This end block of a hand-operated air valve carries the lever's pivot and covers the end of the spool. Datum: joint face to the valve body (40 x 25 mm) and spool axis.
- A sleeve flange, 19.9 mm diameter and 2 mm thick, stands on the joint face and centres the block.
- Spool head: 12 mm diameter, ends 27 mm out, moves ±4 mm. Its room must breathe and accept grease.
- Pivot bush, upright, 20.5 mm out: spigot 14.03 mm x 7 mm, pressed in; its shoulder seats 13.5 mm above the axis.
- Pivot pin, 3 x 20 mm, crosswise 10.5 mm above the axis, pressed into the fitted bush from one side while a drift enters from the other.
- Two M3 x 40 screws, 16.5 mm sideways and 9 mm up or down on a diagonal, enter the body 7 mm.
- Load: 200 N along the valve, 59 mm above the bush's seat.
- 3,000 a year.

Nearly everything is a round hole from one of four sides, so sawn, milled and painted 6061-T6 bar suits it.

The 14 mm room is 32.5 mm deep. That leaves 1.5 mm beyond the spool head at full travel and a 3.5 mm end wall. A recess, 20 x 2 mm, takes the sleeve's flange.

The bush presses into a 14 mm socket with 0.03 mm interference. Under 200 N its spigot rocks with 6 × 12,450 / (14 × 6.5²) = 126 MPa over the 6.5 mm left above the room, below the 275 MPa yield. The pin's cross hole is 3.5 mm, so the pin passes freely into the bush, and its ends stay in the hole and lock the bush in place.

The upper screw's hole crosses the drift's side of this hole, so that screw goes in last. A 9.5 mm side hole vents the room and admits grease. Counterbores 3 mm deep sink the screw heads and leave only 0.6 mm of wall outside them.

The model, in FreeCAD:

```python
"""Lever housing."""

import FreeCAD as App
import Part
from FreeCAD import Vector

WIDTH, HEIGHT, BAR_R, EDGE = 40, 25, 0.5, 0.3
HOUSING_L = 36
SCREW_CLEAR, SCREW_CBORE, SCREW_Y, SCREW_Z = 3.4, 5.8, 16.5, 9
SCREWS = [(-SCREW_Y, SCREW_Z), (SCREW_Y, -SCREW_Z)]
CBORE_DEPTH = 3
HOUSING_RISE, LEDGE = 1, 2.5
HOUSING_TOP = HEIGHT / 2 + HOUSING_RISE
LEVER_X = -20.5  # from the body's end
PIVOT_Z, PIN_HOLE = 10.5, 3.5  # the pin's way in; its ends stand in this hole and lock the bush
ACCESS_D, ACCESS_Z = 9.5, -0.5  # vents the room and lets grease in to the lever's tip
ROOM_D, ROOM_DEPTH = 14, 32.5  # for the spool's head
SOCKET_D, SOCKET_DEPTH = 14, 9  # bored H7 for the pivot bush
RECESS_DEPTH = 2
RECESS_D = 20
NEAR = -WIDTH / 2


def bores(places, direction, *steps):
    """Stepped holes as (diameter, depth), running from each place along the direction."""
    return [Part.makeCylinder(d / 2, depth, place, direction) for place in places for d, depth in steps]


def mouths(part, y):
    """The rims of the holes in the part's side face at y."""
    return [e for e in part.Edges if isinstance(e.Curve, Part.Circle) and abs(e.CenterOfMass.y - y) < 0.01]


housing = Part.makeBox(HOUSING_L, WIDTH, HEIGHT + HOUSING_RISE, Vector(-HOUSING_L, -WIDTH / 2, -HEIGHT / 2))
housing = housing.makeFillet(BAR_R, [e for e in housing.Edges if e.BoundBox.XLength > 1])
housing = housing.makeChamfer(EDGE, [e for e in housing.Edges if e.BoundBox.XLength < 1])

# the ledge, level with the body
ledge = Part.Face(Part.makePolygon([
    Vector(0, -WIDTH, HEIGHT / 2),
    Vector(0, -WIDTH, HOUSING_TOP),
    Vector(-LEDGE - HOUSING_RISE, -WIDTH, HOUSING_TOP),
    Vector(-LEDGE, -WIDTH, HEIGHT / 2),
    Vector(0, -WIDTH, HEIGHT / 2),
])).extrude(Vector(0, 2 * WIDTH, 0))
housing = housing.cut(ledge)

holes = bores([Vector(0, 0, 0)], Vector(-1, 0, 0), (RECESS_D, RECESS_DEPTH), (ROOM_D, ROOM_DEPTH))
holes += bores([Vector(-HOUSING_L, y, z) for y, z in SCREWS], Vector(1, 0, 0),
               (SCREW_CBORE, CBORE_DEPTH), (SCREW_CLEAR, HOUSING_L))
holes += bores([Vector(LEVER_X, 0, HOUSING_TOP)], Vector(0, 0, -1), (SOCKET_D, SOCKET_DEPTH))
holes += bores([Vector(LEVER_X, NEAR, ACCESS_Z)], Vector(0, 1, 0), (ACCESS_D, WIDTH / 2))
holes += bores([Vector(LEVER_X, NEAR, PIVOT_Z)], Vector(0, 1, 0), (PIN_HOLE, WIDTH))
for hole in holes:
    housing = housing.cut(hole)
housing = housing.removeSplitter()
housing = housing.makeChamfer(EDGE, mouths(housing, NEAR))

result = housing
Part.show(result)
```
